A breaker's hand grip works its switching springs through this lever. Positions are in mm from the lever's pivot, with the lever upright: first toward the line end, then up.

- It turns on two 5 mm studs, one on each of two frame plates whose inner faces are 30 apart.
- A 5 mm cross pin at (−2.6, 36.9) holds two tension springs of 95 N each. The springs lie between the lever's sides and reach 12.8 from the middle plane.
- A second 5 mm cross pin at (−12.4, 27.9) resets the mechanism.
- The plastic grip sits on top, 42.5 above the pivot, on two 3 mm pegs 8.4 apart. The hand pushes with up to 60 N at radius 59.
- At ON the lever leans 14° toward the line end and must stop there against a fixed-axis shaft, 4.8 in diameter, at (13.5, 5.5) in the frame.
- Yearly need: 50,000.

Two legs and a bridge over the springs make a U, which a progressive die bends from 1.5 mm DC01 strip. The legs' outer faces are 29.6 mm apart, so they run 0.2 mm clear of each frame plate. Inside, 0.5 mm remains beside the springs.

The front edges of the legs serve as the ON stop. Leaning 14°, the lever sees the shaft's axis 13.5 cos 14° − 5.5 sin 14° = 11.8 mm ahead. Less the shaft's radius of 2.4, the edge belongs 9.4 mm in front of the pivot.

The spring pin loads each leg with 95 N, only 95 / (5 × 1.5) = 13 N/mm² in its hole. That hole ends about 0.5 mm from the bend, and both cross pins must lie square, so their holes are drilled through both legs after bending. The legs widen to the rear to reach the reset pin. Zinc plating protects the steel.

CAD program (CadQuery, mm):

```python
"""Handle lever."""

import math

import cadquery as cq


def turn(point, angle):
    x, y = point
    a = math.radians(angle)
    return x * math.cos(a) - y * math.sin(a), x * math.sin(a) + y * math.cos(a)


WIDTH = 41.5
LEVER_AT = (-7, 54)
CRADLE_AT = (6.5, 59.5)
THROW = 14
SPRING_PIN, RESET_PIN = turn((0, 37), 4), turn((0, 30.5), 24)  # on the lever
PLATE_T = 1.5
PLAY = 0.15
LEVER_OUT = 14.8
BRIDGE_TOP = 42.5
BEND_R = 1
SHAFT_D = 4.8
STUD_D = 5
LEVER_HOLE = 5.1
REACH = (CRADLE_AT[0] - LEVER_AT[0], CRADLE_AT[1] - LEVER_AT[1])
BRIDGE_L = 2 * turn(REACH, THROW)[0] - SHAFT_D  # the lever's front edge meets the 4.8 mm shaft at ON
PEG_X = 4.2
RIVET_HOLE = 3.1


def outline(corners):
    """A block across the lever through corners (x, z, radius of this corner)."""
    block = (
        cq.Workplane("XZ")
        .workplane(offset=-WIDTH / 2)
        .polyline([(x, z) for x, z, _ in corners])
        .close()
        .extrude(WIDTH)
    )
    for x, z, radius in corners:
        if radius:
            block = block.edges("|Y").edges(cq.selectors.NearestToPointSelector((x, 0, z))).fillet(radius)
    return block


def bent_block(half_width, top, radius):
    """A block with its two upper edges rounded."""
    return (
        cq.Workplane("XY", origin=(0, 0, -10))
        .box(60, 2 * half_width, top + 10, centered=(True, True, False))
        .edges("|X and >Z")
        .fillet(radius)
    )


def lever_plan():
    """A leg of the lever, about its pivot."""
    edge, (x, y) = BRIDGE_L / 2, RESET_PIN
    return outline([
        (-4.3, -5.2, 4),
        (edge, -5.2, 5),
        (edge, BRIDGE_TOP, 0),
        (-edge, BRIDGE_TOP, 0),
        (-edge, y + 9, 2),
        (x - 6, y + 2, 4.5),
    ])


# the bent strip, trimmed to the side view
lever = (
    bent_block(LEVER_OUT, BRIDGE_TOP, BEND_R + PLATE_T)
    .cut(bent_block(LEVER_OUT - PLATE_T, BRIDGE_TOP - PLATE_T, BEND_R))
    .intersect(lever_plan())
)

# pivot and pin holes through both legs
pivot = cq.Workplane("XZ").circle((STUD_D + PLAY) / 2).extrude(WIDTH, both=True)
pins = cq.Workplane("XZ").pushPoints([SPRING_PIN, RESET_PIN]).circle(LEVER_HOLE / 2).extrude(WIDTH, both=True)
lever = lever.cut(pivot).cut(pins)

# holes in the bridge for the grip's pegs
lever = (
    lever.faces(">Z")
    .workplane(origin=(0, 0, BRIDGE_TOP))
    .pushPoints([(PEG_X, 0), (-PEG_X, 0)])
    .hole(RIVET_HOLE)
)

result = lever
```
